A robot's hub motor has a fixed axle that must be held without turning or rocking. This is the lower half of its clamp; a cap closes it from above.

- It stands on a flat arm. The axle's centre lies 19.5 mm above that face.
- Axle: 15 mm diameter, with two level flats 12 mm apart and 32 mm long.
- Four M6 screws pass down through cap and block into the arm, 16 mm apart along the axle and 28 mm across it.
- The cap's lower face ends 0.5 mm above the axle's centre.
- Peak motor torque is 8 N m. At worst 370 N acts at the tyre, 43 mm outboard of the clamp's middle.
- A spring's face stands 32 mm in front of the axle's centre.
- Needed: 120 a year.

The screws must squeeze the flats, not the two halves against each other. So the block ends 0.5 mm below the axle's centre, which leaves a 1 mm gap under the cap and makes it 19 mm high. Its slot is 5.5 mm deep to meet the lower flat, and 15.2 mm wide for the 15 mm axle.

The length is 30 mm, just inside the 32 mm flats. Each flat is 9 mm wide, so if one alone took the peak torque, the pressure at its edge would be 6 × 8,000 / (30 × 9²) = 20 MPa. The wheel's 370 N × 43 mm = 16 N m of rocking adds 6 × 16,000 / (9 × 30²) = 12 MPa. 6061 bears both easily.

A width of 44 mm leaves 4.7 mm outside the 6.6 mm screw holes and 3.1 mm between them and the slot. I mill it from solid in two set-ups, since the slot must lie true to the base. The upright corners are rounded to 3 mm.

The part in build123d (millimetres):

```python
"""Axle block."""

from build123d import *

def grid(dx, dy, x=0, y=0):
    """Four points, dx and dy apart."""
    return [(x + i * dx / 2, y + k * dy / 2) for i in (1, -1) for k in (1, -1)]


LOW, HIGH = (Align.CENTER, Align.CENTER, Align.MIN), (Align.CENTER, Align.CENTER, Align.MAX)
CLEAR = {3: 3.4, 4: 4.5, 5: 5.5, 6: 6.6, 8: 9}                         # clearance holes
WHEEL_R = 82.5
AXLE_FLATS = 12
PIVOT_Z = 57
ARM_T = 12
CLAMP_L = 30
CLAMP_W = 44
CLAMP_R = 3
CLAMP_GAP = 1
SLOT_W = 15.2
ARM_TOP = PIVOT_Z + ARM_T / 2
BLOCK_H, SLOT_H = WHEEL_R - CLAMP_GAP / 2 - ARM_TOP, (AXLE_FLATS - CLAMP_GAP) / 2
CLAMP_HOLES = grid(16, 28)
height = BLOCK_H

with BuildPart() as half:
    Box(CLAMP_L, CLAMP_W, height, align=LOW)
    fillet(half.edges().filter_by(Axis.Z), CLAMP_R)
    with Locations((0, 0, height)):
        Box(CLAMP_L, SLOT_W, SLOT_H, align=HIGH, mode=Mode.SUBTRACT)
    with Locations(*CLAMP_HOLES):
        Cylinder(CLEAR[6] / 2, height, align=LOW, mode=Mode.SUBTRACT)

result = half.part
```
